Below each rotor of a spraying drone hangs a spinning atomizer with its valve. A hollow stalk in two halves, parted at y = 0, carries both and hides the wires. This is the half on the -y side.

Datum: the arm tube's axis below the rotor; x outward, z up.
- Above, an H-shaped tongue, 19 × 17 mm, reaches down to z = -87, centred on x = -16. Its web is 6 to 7 mm thick, with holes at z = -48 and -80.
- Valve: a 6 mm tab with a hole at x = -45, z = -143; its 24 mm coil enters from the outboard side at that height.
- Atomizer motor: axis at x = -62, body up to 48 mm across and 42 mm high, standing on a 58 mm flange at z = -226; a 6 mm tab with a hole at x = -56, z = -175.
- 3.5 mm tapping screws come through the other half at all four holes.
- Load: 0.5 kg hung on it, 20 N at full lift, and brushes with the crop.
- 80,000 a year.

The load is light but the path is crooked: down from the tongue, then inboard to the motor. A moulded shell follows that in one shot, and glass-filled nylon keeps it stiff at a 2 mm wall. It widens to a half-round of 28 mm radius at the bottom, which leaves 2 mm round the motor, and the motor's flange closes the end.

Four bosses do all the holding. They stop about 3 mm short of the parting plane, so the two halves pinch the tongue's web and both 6 mm tabs between them when the screws are tightened. Valve and motor thus need no fasteners of their own. The bosses have 2.9 mm pilot holes for the screws and thicken toward the outer wall, so they leave the mould. The shell is cut to fit round the tongue, and a half-round notch lets the coil in.

CAD program (build123d, mm):

```python
"""Stalk back."""

import math
from build123d import *

X, Y, Z = Vector(1, 0, 0), Vector(0, 1, 0), Vector(0, 0, 1)
CUT = Mode.SUBTRACT
DRAFT = 1


def sin(angle):
    return math.sin(math.radians(angle))


def cos(angle):
    return math.cos(math.radians(angle))


def tan(angle):
    return math.tan(math.radians(angle))


def both(half):
    """An outline from its +x half."""
    return [*half, *[(-p[0], *p[1:]) for p in reversed(half)]]


STALK_ROWS = [(-34, -34, 6, 15), (-58, -32, 4, 14), (-82, -38, 4, 16), (-106, -53, 2, 20.5), (-130, -68, -1, 24.5),
              (-154, -81, -5, 27), (-178, -89, -13, 28), (-202, -90, -30, 28), (-226, -90, -34, 28)]
STALK_WALL, TAB_T = 2, 6
STALK_SCREWS = [(-16, -48), (-16, -80), (-45, -143), (-56, -175)]  # two through the mount's tongue, then valve and motor
VALVE_Z = -143
COIL_D = 24


def sketch(points, r=0, grow=0):
    """A polygon with corners of radius r, or of a point's third number, offset outward by grow."""
    spots = [Vector(p[0], p[1]) for p in points]
    sense = math.copysign(1, sum(a.cross(b).Z for a, b in zip(spots, spots[1:] + spots[:1])))
    corners = []
    for k, spot in enumerate(spots):
        come, go = (spot - spots[k - 1]).normalized(), (spots[(k + 1) % len(spots)] - spot).normalized()
        spot += (come + go).cross(Z) * (sense * grow / (1 + come.dot(go)))
        radius = points[k][2] if len(points[k]) > 2 else r
        if radius:
            bend = math.atan2(come.cross(go).Z, come.dot(go))
            radius = max(radius + grow * sense * math.copysign(1, bend), 0.2)
            reach = radius * math.tan(abs(bend) / 2)
            corners.append([spot - come * reach, spot + (go - come).normalized() * (math.hypot(radius, reach) - radius), spot + go * reach])
        else:
            corners.append([spot])
    edges = []
    for corner, following in zip(corners, corners[1:] + corners[:1]):
        if len(corner) == 3:
            edges.append(Edge.make_three_point_arc(*corner))
        if (following[0] - corner[-1]).length > 1e-5:
            edges.append(Edge.make_line(corner[-1], following[0]))
    return Face(Wire(edges))


def pad(points, z0, z1, draft=0, r=0, grow=0, on=Plane.XY, mode=Mode.ADD):
    """Extrudes an outline from z0 to z1; with draft it narrows on the way."""
    start = on.offset(z0) * sketch(points, r, grow)
    if not draft:
        return extrude(start, z1 - z0, dir=on.z_dir, mode=mode)
    return loft([start, on.offset(z1) * sketch(points, r, grow - abs(z1 - z0) * tan(draft))], ruled=True, mode=mode)


def turned(profile, at=(0, 0, 0), along=Z, r=0, grow=0, mode=Mode.ADD):
    """Revolves a profile of (radius, height)."""
    return revolve(Plane(at, z_dir=along) * (Plane.XZ * sketch(profile, r, grow)), Axis(at, along), mode=mode)


def peg(at, along, d, length, draft=0, mode=Mode.ADD):
    """A round boss or core pin that narrows from d."""
    return turned([(0, 0), (d / 2, 0), (d / 2 - length * tan(draft), length), (0, length)], at, along, mode=mode)


def stalk_tongue(grow=0, mode=Mode.ADD):
    """An H-section; the stalk's bosses clamp its web."""
    x, z = STALK_SCREWS[1]
    quarter = [(5.6 - grow, 3.6), (5.8 - grow, 8.4 + grow), (9.3 + grow, 8.4 + grow), (9.5 + grow, 0)]
    section = both([(u, -v) for u, v in quarter] + quarter[-2::-1])
    return pad(section, -26, z - 7, 0.6, on=Plane((x, 0, 0)), mode=mode)


def curve(points):
    return Edge.make_spline(points, parameters=list(range(len(points))))


def stalk_body(wall):
    """The stalk's skin, or with wall the room in it."""
    sections = []
    for k, (z, x0, x1, half) in enumerate(STALK_ROWS):
        above, below = STALK_ROWS[max(k - 1, 0)], STALK_ROWS[min(k + 1, len(STALK_ROWS) - 1)]
        x0, x1 = (x + s * wall * math.hypot(1, (below[i] - above[i]) / (below[0] - above[0])) for x, s, i in ((x0, 1, 1), (x1, -1, 2)))
        z += wall / 4 * ((k == 0) - (k == len(STALK_ROWS) - 1))
        arch = [Vector((x0 + x1) / 2 + (x1 - x0) / 2 * cos(a), (half - wall) * sin(a) - wall / 4 * (a in (0, 180)), z) for a in range(0, 181, 30)]
        sections.append(Face(Wire([curve(arch), Edge.make_line(arch[-1], arch[0])])))
    return loft(sections, mode=Mode.PRIVATE)


def coil_notch(grow=0, mode=CUT):
    return peg((-22, 0, VALVE_Z), X, COIL_D + 0.6 + grow, 100, mode=mode)


STALK_SEAT = TAB_T / 2 + 2.5


def stalk_half(wells):
    """The +y half, with wells for the screws' heads or with bosses for their threads."""
    with BuildPart() as room:
        add(stalk_body(STALK_WALL))
        for k, (x, z) in enumerate(STALK_SCREWS):
            peg((x, TAB_T / 2 - 0.5 * (k < 2), z), Y, 10.6 if wells else 7, 30, -DRAFT, CUT)
    with BuildPart() as half:
        add(stalk_body(0))
        add(room.part, mode=CUT)
        stalk_tongue(0.3, CUT)
        coil_notch()
        for (x, z), depth in zip(STALK_SCREWS, (11.5, 13, 21, 23)):
            if wells:
                peg((x, STALK_SEAT, z), Y, 7.4, 30, -DRAFT, CUT)
            peg((x, 0, z), Y, 3.9 if wells else 2.9, STALK_SEAT + 1 if wells else depth, 0.6, CUT)
    return half.part


with BuildPart() as half:
    add(mirror(stalk_half(False), Plane.XZ, mode=Mode.PRIVATE))

result = half.part
```
